- A glowing blue ring round each motor of a quadcopter, by which the pilot sees the craft at dusk.
- Datum: motor axis, at the top rim of the motor pod; z up.
- Pod rim: 22 mm outside, 19.8 mm inside; its floor is at z = -2.4.
- Light comes up from inside the pod, through four 3.8 mm windows in that floor, 6.8 mm from the axis.
- Motor: its base, 15.4 mm across, is lowered through the ring after the ring is fixed. Its spinning bell is 18.6 mm across and begins at z = 1.2.
- The ring carries no load but must stay put in vibration and hard landings.
- Outdoors in dry weather, 0 to 40 °C, beside a warm motor.
- 240,000 a year, fitted by hand.

The ring has to pass light and stand the motor's warmth, so it is moulded in blue polycarbonate.

A skirt 1.5 mm deep drops into the pod with 0.05 mm a side for glue. It centres the ring and hides the joint. The shoulder rests on the rim and is flush with the pod's outside.

The visible band is 2 mm high, with a 0.7 mm radius on its outer edge. It surrounds the foot of the spinning bell, so its bore there is 19.4 mm, which leaves 0.4 mm all round. Below the bell the bore narrows to 17.5 mm. That step stops at z = 0.8, 0.4 mm under the bell's edge, and still lets the 15.4 mm motor base through with about 1 mm a side.

Every face is turned about one axis, and the mould parts at the shoulder.

The part in FreeCAD (millimetres):

```python
"""Pod ring."""

import math
import FreeCAD as App
import Part
from FreeCAD import Vector

RIB_DRAFT = 0.6  # degrees
PLAY = 0.15  # a side, between mouldings that move
GLUE_GAP = 0.05
SEAM_Z = 29  # a height in the whole craft, as are SLOT_Z, ARM_Z and POD_TOP; the ring itself is drawn from the pod's rim
SLOT_Z = 38
ARM_Z = (SEAM_Z + PLAY, SLOT_Z - PLAY)
POD_D = 22.4
POD_TOP = 48.3
RING_H, RING_BORE = 2.0, 19.4


def tan(degrees):
    return math.tan(math.radians(degrees))


def pod_radius(z):
    return POD_D / 2 - (z - ARM_Z[0]) * tan(RIB_DRAFT)


outer, skirt, bore = pod_radius(POD_TOP), pod_radius(POD_TOP) - 1.1 - GLUE_GAP, RING_BORE / 2
points = [(skirt - 1.1, -1.5), (skirt, -1.5), (skirt, 0), (outer, 0), (outer - 0.05, RING_H), (bore, RING_H), (bore, 0.8), (skirt - 1.1, 0.8)]
section = Part.Face(Part.makePolygon([Vector(x, 0, z) for x, z in points + points[:1]]))
ring = section.revolve(Vector(0, 0, 0), Vector(0, 0, 1), 360)
top_rim = [
    e for e in ring.Edges
    if isinstance(e.Curve, Part.Circle)
    and abs(e.Curve.Center.z - RING_H) < 1e-4
    and abs(e.Curve.Radius - (outer - 0.05)) < 1e-4
]
ring = ring.makeFillet(0.7, top_rim)

result = ring
Part.show(result)
```
